Closing a load lock's chamber from above, this cover must bear 25 kN of air at half of yield, hold 1e-6 mbar, take a 100 °C bake, and be light enough to raise by hand through levers with under 50 N. With depths from the tool's seal face and heights from the chamber's rim, it lands on a 5.33 O-ring held in the rim, 504 square and centred at 308, and hangs from arms on both flanks, 524 apart, on M6 shoulder screws at depths 41.8 and 516.3, height 8. Four panes, 120 across and 8 thick on 3.53 cord O-rings, show the rim of a 450 wafer centred at 298; they lie 140 either side at depths 141 and 461, each under a 0.5 PTFE cushion and a 150 ring, while two ribs 14 thick stand on top at 240 and 362, and a latch catch by the left flank at 516. Yearly need: 12.

Weight and air pull opposite ways here, and bare 6061-T6 suits both: steel of this size would weigh three times as much. The lid is milled from plate, 16 thick. As a plain supported plate it sees 0.287 x 0.101 x 504²/16² = 29 MPa. Across two ring seats only 223 of the 524 width keeps its full thickness, which gives 68 MPa, under half of 240 even without the ribs. Peaks at the bores are to be tested.

The underside is flat, because the rim holds the seal.

Each pane lies in a stepped bore with 100 clear. The step for the glass is 121 across, and the groove leaves 2.7 under the glass, which squeezes the cord 23.5% and holds the pane 0.5 above its ledge. So the glass stands on rubber, not on metal. A recess 2.5 deep takes the ring.

All threads are blind. Those from above stop at least 4.5 short of the vacuum side, so no screw can leak.

CAD program (CadQuery, mm):

```python
"""Lid. Its underside, which meets the rim, is at z = 0; y = 0 lies 301 behind the tool's seal face."""

import math
import cadquery as cq

PITCH = {2: 0.4, 3: 0.5, 4: 0.7, 5: 0.8, 6: 1, 8: 1.25}
CORE = {2: 1.6, 3: 2.5, 4: 3.3, 5: 4.2, 6: 5, 8: 6.8}
THREAD_PAST, CORE_PAST = 1.5, 3.5  # pitches that a blind thread and its core hole run past the screw
EDGE = 0.5
BODY_W = 524
LID_FRONT, LID_L, LID_T = 33, 553, 16
LID_CORNER, LID_EDGE = 4, 3
LID_Y = 301  # middle of the windows and ribs
WINDOW_PITCH = (280, 320)
WINDOW_CLEAR = 100
WINDOW_SEAL = 108
WINDOW_GROOVE_W, WINDOW_GLAND = 4.7, 2.7  # the gland reaches from the groove's floor to the glass
GLASS_D, GLASS_T = 120, 8
GLASS_PLAY, GLASS_FLOAT = 1, 0.5  # the glass touches no metal
CUSHION_T = 0.5
RING_D = 150
RING_SUNK, RING_PLAY = 2.5, 0.4
RING_CIRCLE, RING_SCREW_GRIP = 137, 6
GLASS_Z = LID_T - RING_SUNK - CUSHION_T - GLASS_T
RIB_PITCH = 122
RIB_SCREW_X, RIB_END_SCREW_X = 75, 227
RIB_SCREW_GRIP = 8
RIB_END_SCREW = dict(size=3, grip=7)
CRANK, SHUT_ANGLE = 33, 36
LINK_Y, LEVER_Y = 68.5, 543
CRANK_REACH = CRANK * math.cos(math.radians(SHUT_ANGLE))
PIVOT_SCREW = dict(size=6, grip=9)
CATCH_W = 12
CATCH_SCREW_PITCH, CATCH_SCREW_GRIP = 12.5, 9
SIDES = (-1, 1)

WINDOWS = [(sx * WINDOW_PITCH[0] / 2, sy * WINDOW_PITCH[1] / 2) for sy in SIDES for sx in SIDES]
LID_PIVOTS = [(y - CRANK_REACH - LID_Y, 0) for y in (LINK_Y, LEVER_Y)]
LID_SPARE = (2 * LID_FRONT + LID_L - LINK_Y + CRANK_REACH - LID_Y, 0)
CATCH = ((CATCH_W - BODY_W) / 2 + EDGE, LEVER_Y - CRANK_REACH - LID_Y, LID_T)


def drill(seats, diameter, depth):
    return seats.circle(diameter / 2).extrude(-depth)


def tap(seats, size, grip):
    """A blind tapped hole for a screw that enters by grip; the core hole runs on past the thread."""
    thread = drill(seats, size, grip + THREAD_PAST * PITCH[size])
    return thread.union(drill(seats, CORE[size], grip + CORE_PAST * PITCH[size]))


lid = (
    cq.Workplane("XY", origin=(0, LID_FRONT - LID_Y, 0))
    .box(BODY_W, LID_L, LID_T, centered=(True, False, False))
    .edges("|Z")
    .fillet(LID_CORNER)
    .faces(">Z")
    .edges()
    .fillet(LID_EDGE)
)

top = cq.Workplane("XY", origin=(0, 0, LID_T))
windows = top.pushPoints(WINDOWS)
lid = (
    lid.cut(drill(windows, WINDOW_CLEAR, LID_T))
    .cut(drill(windows, GLASS_D + GLASS_PLAY, LID_T - GLASS_Z + GLASS_FLOAT))
    .cut(drill(windows, RING_D + RING_PLAY, RING_SUNK))
)
for x, y in WINDOWS:
    ring_screws = cq.Workplane("XY", origin=(x, y, LID_T - RING_SUNK)).polarArray(RING_CIRCLE / 2, 30, 360, 3)
    lid = lid.cut(tap(ring_screws, 4, RING_SCREW_GRIP))

groove = (
    cq.Workplane("XY", origin=(0, 0, GLASS_Z - WINDOW_GLAND))
    .pushPoints(WINDOWS)
    .circle(WINDOW_SEAL / 2 + WINDOW_GROOVE_W)
    .circle(WINDOW_SEAL / 2)
    .extrude(WINDOW_GLAND)
)
lid = lid.cut(groove)

rib_seats = top.rarray(2 * RIB_SCREW_X, RIB_PITCH, 2, 2)
rib_end_seats = top.rarray(2 * RIB_END_SCREW_X, RIB_PITCH, 2, 2)
catch_screws = cq.Workplane("XY", origin=CATCH).rarray(1, CATCH_SCREW_PITCH, 1, 2)
lid = (
    lid.cut(tap(rib_seats, 4, RIB_SCREW_GRIP))
    .cut(tap(rib_end_seats, **RIB_END_SCREW))
    .cut(tap(catch_screws, 4, CATCH_SCREW_GRIP))
)

for s in SIDES:
    side = cq.Plane(origin=(s * BODY_W / 2, 0, LID_T / 2), xDir=(0, 1, 0), normal=(s, 0, 0))
    pivot_seats = cq.Workplane(side).pushPoints([*LID_PIVOTS, LID_SPARE])
    lid = lid.cut(tap(pivot_seats, **PIVOT_SCREW))

result = lid
```
